At the hinge of a mower's weeding arm, a screw head and its washer stand open to rain and clippings. They need a cover.
- The arm's link is a flat steel plate, 26 mm wide, with a full round end centred on the screw.
- On it lies a washer, 15 mm across and 1.2 thick, under an M5 button-head screw, 9.5 mm across and 2.75 high.
- The cover turns with the arm and carries no load.
- A fitter must be able to take it off to reach the screw.
- 50 a year.

Nothing loads this cover, so a small PETG print will do. It is printed with its visible face on the bed, which gives that face a smooth finish.

Washer and screw head together stand 3.95 mm high. The pocket is 4.2 mm deep and 15.4 mm across, so it clears both and centres itself on the washer. A 1 mm roof brings the height to 5.2 mm.

The outside is 19 mm, which leaves a rim 1.8 mm wide. That rim sits on the flat plate and is held by an adhesive that peels, so the screw stays within reach. It also keeps 3.5 mm inside the plate's edge, and a 0.6 mm chamfer takes off the sharp corner.

The part in CadQuery (millimetres):

```python
"""Hub plug."""

import cadquery as cq

PLUG, LINK_WASHER = (19, 5.2), (5.3, 15, 1.2)

d, height = PLUG
plug = cq.Workplane("XY").circle(d / 2).extrude(height).faces(">Z").edges().chamfer(0.6)
bore = cq.Workplane("XY").circle((LINK_WASHER[1] + 0.4) / 2).extrude(height - 1)

result = plug.cut(bore)
```
